- Passes torque along a row of gears in a crawler's wheel drive; three in each of four cases, 1440 a year.
- Meshes at module 1, 20°: with a 15-tooth pinion (profile shift +0.3) at 23.8 mm, with its own kind at 32, and with a 63-tooth gear (shift -0.3) at 47.2.
- Datum: case wall. The mating gears lie from 1.5 to 10.5 above it.
- Turns on a 608 bearing, 22 x 7, which sits from 2 to 9 above the wall on a fixed pin.
- Tooth force up to 613 N, from 4.6 N m on the 15-tooth pinion, in both directions of drive; about 26 rpm.
- Greased, in a sealed case.

The centre distances call for 32 teeth without profile shift. Face width is the full 9 mm of its neighbours.

The mesh with the 15-tooth pinion sets the material. Hertz pressure there is about 190 × 2.49 × √(613 / (15 × 9) × 1.47) = 1220 MPa, too much for soft steel. So the gear is 42CrMo4, turned, hobbed, hardened to 50 HRC and ground.

The bearing sits inside the gear, close to the middle of the teeth, so the load hardly tilts it. Its 22 mm bore is 7.5 deep and ends in a 1.5 mm lip, open to 19.5, which stops the outer ring. Between the bore and the tooth roots 3.75 mm of rim remains, nearly four modules.

CAD program (FreeCAD, mm):

```python
"""Drop idler. It turns about z, and the case wall lies at z = 109."""

import FreeCAD as App
import Part
from FreeCAD import Vector
from math import acos, cos, degrees, pi, radians, sin, tan

BEARINGS = {"608": (8, 12.5, 22, 7)}  # bore, inner ring, outside, width
SEAT = 0.02
CASE_SEAM = 109
DROP_MODULE = 1
DROP_IDLER = 32
DROP_GEAR_Y = (110.5, 119.5)


def polar(r, angle):
    return Vector(r * cos(radians(angle)), r * sin(radians(angle)), 0)


def flank(module, teeth, backlash):
    """Radius and half the tooth's angle at root, base, middle and tip of a 20 degree involute tooth."""
    pitch = module * teeth / 2
    base, root, tip = pitch * cos(radians(20)), pitch - 1.25 * module, pitch + module
    involute = lambda r: tan(acos(min(base / r, 1))) - acos(min(base / r, 1))
    half = lambda r: degrees((pi / 2 * module - backlash) / (2 * pitch) + involute(pitch) - involute(r))
    start = max(base, root)
    return [(r, half(r)) for r in (root, start, (start + tip) / 2, tip)]


def gear(module, teeth):
    root, start, middle, tip = flank(module, teeth, backlash(module))
    edges = []
    for k in range(teeth):
        at = lambda p, side, turn=360 * k / teeth: polar(p[0], turn + side * p[1])
        if start[0] > root[0]:
            edges.append(Part.LineSegment(at(root, -1), at(start, -1)).toShape())
        edges.append(Part.Arc(at(start, -1), at(middle, -1), at(tip, -1)).toShape())
        edges.append(Part.LineSegment(at(tip, -1), at(tip, 1)).toShape())
        edges.append(Part.Arc(at(tip, 1), at(middle, 1), at(start, 1)).toShape())
        if start[0] > root[0]:
            edges.append(Part.LineSegment(at(start, 1), at(root, 1)).toShape())
        edges.append(Part.LineSegment(at(root, 1), at(root, -1, 360 * (k + 1) / teeth)).toShape())
    return Part.Face(Part.Wire(edges))


def backlash(module):
    return 0.08 * module


def hollow(solid, start, *steps, lead=0.3):
    """Bores diameters (d, to z) in a row, chamfered by lead at both ends."""
    z = start
    for d, end in steps:
        solid = solid.cut(Part.makeCylinder(d / 2, end - z, Vector(0, 0, z)))
        z = end
    mouths = [e for e in solid.Edges
              if len(e.Vertexes) == 1 and min(abs(e.CenterOfMass.z - start), abs(e.CenterOfMass.z - z)) < 1e-4]
    return solid.makeChamfer(lead, mouths)


def make_idler(module, teeth, span, floor, size):
    *_, outside, width = BEARINGS[size]
    blank = gear(module, teeth).extrude(Vector(0, 0, span[1] - span[0]))
    blank.translate(Vector(0, 0, span[0]))
    return hollow(blank, span[0], (outside - SEAT / 2, floor + 2 + width), (outside - 2.5, span[1]))


result = make_idler(DROP_MODULE, DROP_IDLER, DROP_GEAR_Y, CASE_SEAM, "608")
Part.show(result)
```
